Please design the piece that links the robot's three launcher towers, so that a sideways knock on one is shared by all. Every tower is a pair of 19.05 mm square tubes. Measured from the robot's centreline, the tubes' middles are at 15.5, 219.5 and 250.5 mm on both sides. All six front faces are flush, and that is where it goes. The tubes may be drilled for M3 bolts. A hand may push with 50 N anywhere along it, from the front or from the side. It works indoors, and there is one a year.

One straight tube across all six uprights does the job. I use 9.525 x 19.05 mm 6063 with 1.5 mm walls, its broad side against the towers, so it adds less than 10 mm in front of them.

The longest free span is 204 mm, between the centre tower and an outer one. There 50 N gives 2.55 N m, and over 210 mm³ that is 12 MPa.

Each upright gets two M3 bolts, one above the other at 9 mm. A single bolt would let an upright pivot on the tie; a pair makes the joint resist that, so the towers sway together. The bolts need twelve 3.4 mm holes, without which the tie can't be fixed to the towers. They go right through from front to back, 4.5 mm above and below mid-height, at 15.5, 219.5 and 250.5 mm on both sides of the tube's middle. Each pair leaves 140 mm³ of the 210, where even the full 2.55 N m would give only 18 MPa.

The tube is sawn square at 532 mm. That leaves 15.5 mm beyond the last holes, and the ends stand 6 mm past the outer uprights.

The model, in CadQuery:

```python
"""Cross tie."""

import cadquery as cq

T10 = 9.525
T20 = 19.05
WALL = 1.5  # tube wall
TOWER_X, TOWER_GAP = 235, 12
TUBE_X = (TOWER_GAP + T20) / 2
TIE_HALF = 266

HOLES = [  # two M3 bolts, one above the other, through the tie and each upright
    (x + s * TUBE_X, z)
    for x in (-TOWER_X, 0, TOWER_X) for s in (-1, 1) for z in (-4.5, 4.5)
]

tube = (
    cq.Workplane("YZ")
    .rect(T10, T20)
    .rect(T10 - 2 * WALL, T20 - 2 * WALL)
    .extrude(TIE_HALF, both=True)
)
bolts = cq.Workplane("XZ").pushPoints(HOLES).circle(3.4 / 2).extrude(T10, both=True)

result = tube.cut(bolts)
```
